A motor-driven lock pulls a centrifuge's lid onto its seal with two of these parts, so 4,000 are needed a year. Each rides on an eccentric and must catch a striker, draw it down and let it go again.

Datum: the lock shaft's axis.
- Eccentric: 24 mm diameter, 5 mm throw, with 4.4 mm of length between shoulder and circlip. Locked, its centre is straight below the shaft; it turns 105° to open.
- Fixed guide rod: 6 mm, 24 mm above the shaft.
- Striker: 2 mm sheet standing straight above the shaft, with a window 9 mm wide (along the shaft) and 18 mm high. When locked, the window's lower edge is 60 mm above the shaft.
- When open, the striker must lift out freely.
- Load: if the striker jams on one side with the eccentric 30° short of home, the gearmotor's 1.5 N m pulls 1.5 / (0.005 x sin 30°) = 600 N here.
- Damp air, some wear at every run.

I need one flat link that turns the eccentric's circle into a swing and a pull. Laser-cut C45, 4 mm thick, fits the journal and the 9 mm window; tumbling takes off the burrs, and zinc protects it.

The eye is 24.25 mm, with a 4.9 mm rim. A 6.25 mm slot rides on the guide rod and makes the hook tilt as the eye moves sideways. Opened by 105°, it leans 12°: the nose, 65 mm from the eye, swings nearly 9 mm away and rises about 5 mm. It bites only 4 mm past the striker's near face, so it comes clear.

The nose's tip is bevelled by 1.6 mm, to gather a striker that sits slightly high. Locked, the pull runs straight through the shaft's axis. The stem beside the throat is 10 mm wide, and in a jam its middle stands about 9 mm off the pull: 600 N gives 81 MPa of bending and 15 MPa of tension, which is low for C45.

CAD program (build123d, mm):

```python
"""Hook. The eye rides on the eccentric, the slot on the guide rod; the bevelled nose draws the striker down and holds it straight above the shaft.

Origin: the eye's centre, 5 mm below the lock shaft's axis when locked; y is up, and the nose points to -x."""

from math import cos, radians, sin
from build123d import *

CUT = Mode.SUBTRACT
SHEET = 2
LOCK_Z = 147
THROW = 5
LOCK_TURN = 105
GUIDE_RISE = 24
GUIDE_D = 6
CATCH_Z = 207
HOOK_BITE = 4
HOOK_T = 4
SEAT_D = 24


def sind(a):
    return sin(radians(a))


def cosd(a):
    return cos(radians(a))


def outline(*corners):
    """A face through corners (u, v) or (u, v, radius)."""
    with BuildSketch() as s:
        Polygon(*[c[:2] for c in corners], align=None)
        for u, v, r in (c for c in corners if len(c) == 3):
            fillet(s.vertices().sort_by_distance((u, v, 0))[0], r)
    return s.sketch


nose, tip = CATCH_Z - LOCK_Z + THROW, SHEET / 2 - HOOK_BITE
near = Vector(THROW * sind(LOCK_TURN), GUIDE_RISE + THROW * cosd(LOCK_TURN)).length - 0.5
far = GUIDE_RISE + THROW + 0.5
with BuildPart() as p:
    with BuildSketch() as s:
        Circle(SEAT_D / 2 + 5)
        add(outline((-8, 0), (8, 0), (13, 45, 20), (13, nose + 8, 6), (-1, nose + 8, 2), (tip, nose + 3, 2), (tip, nose + 1.6, 0.4), (-1, nose), (3, nose, 0.5), (3, 48, 6), (-8, 39, 6)))
        Circle(SEAT_D / 2 + 0.125, mode=CUT)
        with Locations((0, (near + far) / 2)):
            SlotCenterToCenter(far - near, GUIDE_D + 0.25, rotation=90, mode=CUT)
    extrude(amount=HOOK_T)

result = p.part
```
